A plate at 340 °C stands over the deck of an instrument full of electronics, and this part is the lower of two screens that keep its heat and its drips off the deck. From the plate's axis and the deck, it rests on three Ø10 mm bosses 5 mm high, slotted 6.6 × 5.4 mm, at 48 mm radius at 90°, 210° and 330°, under ceramic spacers of Ø10 mm and 5.3 mm bore; a Ø4 mm leg passes through each, moves 0.26 mm outward when hot, and brings up to 110 N from a 15 kg vessel off centre. A Ø79.2 mm hood over a spinning magnet rises through the middle, three Ø4 mm leads pass at 48 mm radius at 0°, 60° and 180°, the plate above is Ø135 mm, the upper screen's rim hangs to 8.9 mm above the deck, and 5,000 are needed a year.

A screen for radiant heat should reflect, survive spills and leave the magnet's field alone. Polished 304 stainless does all three, while a magnetic steel would draw off field right beside the rotor. The part is blanked from 0.6 mm sheet, dished, trimmed, pierced and polished, which also takes the burr off the rim.

It is Ø138 mm, so it reaches 1.5 mm beyond the plate all round. The rim curves down to shed drips outward and to stiffen the thin sheet, and it stops 1.3 mm above the deck so that the hot metal does not touch it.

The middle hole is Ø82.2 mm, 1.5 mm clear of the hood, and still leaves 2.4 mm of metal beside the Ø9 mm lead holes. The leg holes are Ø5 mm: 0.5 mm of play against 0.26 mm of movement. The sheet is squeezed between spacer and boss at about 110 N / 49 mm² = 2.2 MPa, which is negligible.

CAD program (CadQuery, mm):

```python
"""Heat shield, on the plate's axis; z = 0 is the underside of its flat, on the bosses 5 mm above the deck."""

import cadquery as cq
from math import cos, radians, sin, sqrt


def polar(radius, angle, centre=(0, 0)):
    return centre[0] + radius * cos(radians(angle)), centre[1] + radius * sin(radians(angle))


BOLT_R = 48
STUD_ANGLES = (90, 210, 330)
HOOD_D = 79.2
STUDS = [polar(BOLT_R, a) for a in STUD_ANGLES]
LEADS = [polar(BOLT_R, a) for a in (0, 60, 180)]
LEAD_HOLE = 9
SHEET = 0.6
SHIELD_D = 138
SHIELD_DROP = 3.5
SHIELD_R = 14


def pierce(body, holes):
    for points, d in holes:
        body = body.cut(cq.Workplane("XY").pushPoints(points).circle(d / 2).extrude(20, both=True))
    return body


SHIELD_FLAT = SHIELD_D / 2 - sqrt((SHIELD_R + SHEET) ** 2 - (SHIELD_R - SHIELD_DROP + SHEET) ** 2)
PAN_HOLES = [(LEADS, LEAD_HOLE), (STUDS, 5)]  # with room for the legs to move outward
SHIELD_HOLES = [*PAN_HOLES, ([(0, 0)], HOOD_D + 3)]

bend = (SHIELD_FLAT, -SHIELD_R)  # centre of the rolled edge

shield = (
    cq.Workplane("XZ")
    .lineTo(SHIELD_FLAT, 0)
    .threePointArc(polar(SHIELD_R, 60, bend), polar(SHIELD_R, 30, bend))
    .lineTo(*polar(SHIELD_R + SHEET, 30, bend))
    .threePointArc(polar(SHIELD_R + SHEET, 60, bend), (SHIELD_FLAT, SHEET))
    .lineTo(0, SHEET)
    .close()
    .revolve(360, (0, 0), (0, 1))
    .intersect(cq.Workplane("XY").circle(SHIELD_D / 2).extrude(SHIELD_R, both=True))
)

result = pierce(shield, SHIELD_HOLES)
```
